The round front bumper of a 3.35 kg cleaning robot meets furniture at up to 0.27 m/s, many times a day. This part must touch first, without marking paint or wood. It sits in a groove round the bumper: floor radius 160.7 mm from the robot's centre, 1 mm deep and 8.2 mm high. The groove ends on each side 20.9 mm ahead of the centre, with its corners rounded to 3.9 mm. Nothing may reach beyond a radius of 170 mm. Dust, floor cleaner and daylight reach it, and one is needed per robot, 60,000 a year.

Each knock carries 0.12 J (half of 3.35 kg × 0.27² m²/s²), little enough for a thin band of rubber. EPDM stands daylight and cleaning agents.

The band is 8 mm high and 3.3 mm thick. One millimetre lies in the groove, which takes sideways rubbing off the adhesive, and 2.3 mm stands proud at a radius of 164 mm, so the rubber meets a flat surface before the bumper does. The two long outer edges have 0.7 mm chamfers, so that they don't catch and peel. The ends are rounded to follow the groove, and the chamfer runs on round them. A wall alongside rubs just there, and a square edge, 2.3 mm proud, could catch when the robot backs away. The chamfer widens to 1.2 mm at the tips, so what stays square below it is 1.2 mm clear of a flat wall.

It is pressed in a hot mould in its final curve. A straight length would keep trying to spring open and would load the adhesive at its ends, where peeling starts. The mould parts at mid-height.

The part in build123d (millimetres):

```python
"""Strip, where it sits on the robot: the origin is on the floor under the robot's centre, and ahead is toward -x."""

from build123d import *

BAND_R = 161.7
STRIP_R, STRIP_Z, STRIP_H, STRIP_END = 164, 31.5, 8, -21
GROOVE_R = BAND_R - 1  # the strip's bed
SIDE_REACH, END_BEVEL = 163, 1.7  # the bevel starts 161.3 from the centre line, and takes 1.2 off the tips' outer edge


def outline(points, r=0):
    with BuildSketch() as sketch:
        add(Face(Wire.make_polygon(points)))
        if r:
            fillet(sketch.vertices(), r)
    return sketch.sketch


def box(x0, x1, y0, y1, r=0):
    return outline([(x0, y0), (x1, y0), (x1, y1), (x0, y1)], r)


def turned(profile):
    """A body of revolution about z, from points (r, z)."""
    with BuildPart() as part:
        revolve(Plane.XZ * outline(profile), Axis.Z)
    return part.part


def across(sketch, y0, y1):
    """An extrusion along y of a sketch in x and z."""
    with BuildPart() as part:
        extrude(Plane.XZ.offset(-y0) * sketch, y1 - y0, dir=(0, 1, 0))
    return part.part


def strip_outline(more=0, reach=180):
    """The strip as seen from the side."""
    return across(box(-reach, STRIP_END + more, STRIP_Z - STRIP_H / 2 - more, STRIP_Z + STRIP_H / 2 + more, STRIP_H / 2 - 0.1), -reach, reach)


low, high = STRIP_Z - STRIP_H / 2, STRIP_Z + STRIP_H / 2
with BuildPart() as ends:  # the outline, bevelled toward both sides, so that the chamfer runs on round the strip's ends
    add(strip_outline(0.05))
    add(across(box(-200, 0, 0, 60), -SIDE_REACH, SIDE_REACH), mode=Mode.INTERSECT)
    chamfer(ends.edges().filter_by(Axis.Y, reverse=True), END_BEVEL)
with BuildPart() as strip:
    add(turned([(GROOVE_R + 0.02, low), (STRIP_R - 0.7, low), (STRIP_R, low + 0.7), (STRIP_R, high - 0.7), (STRIP_R - 0.7, high), (GROOVE_R + 0.02, high)]))
    add(ends.part, mode=Mode.INTERSECT)

result = strip.part
```
